Here is the lower closing plate of a camera head's sheet shroud. The optics move up and down through it inside a sleeve.

Datum: the optical axis, with y to the rear.

- Shroud, inside: 261 mm wide, front at y -84.6, rear at y 319.5. The front is 184 mm wide, with 45° corners.
- Sleeve: 184 mm wide, front at y -56 and 140 mm wide there, full width from y -9. It is fixed to a slide behind it.
- The whole shroud is pulled off forward for repairs, with the sleeve in place.
- A 1.5 mm liner will stand on the plate round the sleeve; no finger may enter beside it.
- At the rear, the plate is held from below by M4 screws at x ±112, y 300, into a fixed tray.
- It carries part of the shroud's weight. 200 a year.

Because the shroud comes off forward past a sleeve that stays, a closed hole is impossible. The plate becomes a U, open to the rear.

Its cut-out follows the sleeve's outline 3 mm outside it, which is enough to run free and too little for a finger. The liner stands along this edge and is welded to it. The cut-out's inner corners are rounded to 5 mm.

What remains is a front band of about 26 mm and two legs 35.5 mm wide. The legs look slender, but the shroud's sides are welded along them and the liner stiffens the front part of their inner edges. Each ends in a 5 mm hole for the M4 screw, with 0.5 mm to spare each way for lining up the shroud.

The plate is flat 1.5 mm DC01, laser-cut in one pass to the shroud's inside outline, so it drops in between the other sheets for welding.

The part in build123d (millimetres):

```python
"""Shroud bottom."""

import functools
from build123d import *

DOWN = (0, 0, -1)
RIGHT = (1, 0, 0)
BACK = (0, 1, 0)
HANGS = (Align.CENTER, Align.CENTER, Align.MAX)
SIDES = (-1, 1)
T = 1.5  # covers; also their inside bend radius
NOSE_Y = 223
SLEEVE_W = 184
SLEEVE_FACE = 140
SLEEVE_FRONT = -56
SLEEVE_FACET = 47
SLEEVE_GAP = 3
HEAD_POST = 95
HEAD_W = 264
HEAD_FACE = 184
HEAD_H = 698
HEAD_FRONT = -89
HEAD_REAR = NOSE_Y + HEAD_POST + T
HEAD_R, FACET_R, HEAD_CREST = 1350, 1855, 88
HEAD_SCREW_X, HEAD_SCREW_Y = 112, 300


def frame(origin, z_dir, x_dir=None):
    return Plane(origin, x_dir=x_dir, z_dir=z_dir).location


def block(x, y, z, mode=Mode.ADD):
    """A box between two values on each axis."""
    with Locations((min(x), min(y), min(z))):
        Box(abs(x[1] - x[0]), abs(y[1] - y[0]), abs(z[1] - z[0]), align=Align.MIN, mode=mode)


def drilled(points, face, d, depth, lead_in=0):
    """Holes whose mouths lie at points, in a face that looks along face."""
    with Locations(*[frame(p, face) for p in points]):
        Cylinder(d / 2, depth, align=HANGS, mode=Mode.SUBTRACT)
        if lead_in:
            Cone(d / 2, d / 2 + lead_in, lead_in, align=HANGS, mode=Mode.SUBTRACT)


def outline(plane, points, radii=None):
    """A closed outline; radii rounds the corners of the given numbers."""
    with BuildSketch(plane) as sketch:
        Polygon(*points, align=None)
        for k, radius in (radii or {}).items():
            fillet(sketch.vertices().sort_by_distance(Vector(points[k]))[0], radius)
    return sketch.sketch


def sleeve_plan(inset, rear):
    side, face, front = SLEEVE_W / 2 - inset, SLEEVE_FACE / 2 - inset * 0.6, SLEEVE_FRONT + inset
    knee = SLEEVE_FRONT + SLEEVE_FACET + inset * 0.3
    return [(-side, rear), (-side, knee), (-face, front), (face, front), (side, knee), (side, rear)]


@functools.cache
def head_room():
    side, front = HEAD_W / 2 - T, HEAD_FRONT + T
    with BuildPart() as room:
        block((-side, side), (HEAD_FRONT, HEAD_REAR), (0, HEAD_H))
        with Locations(frame((0, HEAD_FRONT + HEAD_R, HEAD_CREST), RIGHT, BACK)):
            Cylinder(HEAD_R - T, 2 * HEAD_W, mode=Mode.INTERSECT)
        for s in SIDES:
            inward = Vector(-s, 1, 0).normalized()
            with Locations(frame(Vector(s * HEAD_FACE / 2, front, HEAD_CREST) + inward * FACET_R, (s, 1, 0), inward)):
                Cylinder(FACET_R, 8 * HEAD_W, mode=Mode.INTERSECT)
    return room.part


with BuildPart() as bottom:
    extrude(head_room().faces().sort_by(Axis.Z)[0], amount=-T)
    extrude(outline(Plane.XY, sleeve_plan(-SLEEVE_GAP, HEAD_REAR + 1), dict.fromkeys((1, 2, 3, 4), 5)), amount=T, mode=Mode.SUBTRACT)
    drilled([(s * HEAD_SCREW_X, HEAD_SCREW_Y, 0) for s in SIDES], DOWN, 5, T)

result = bottom.part
```
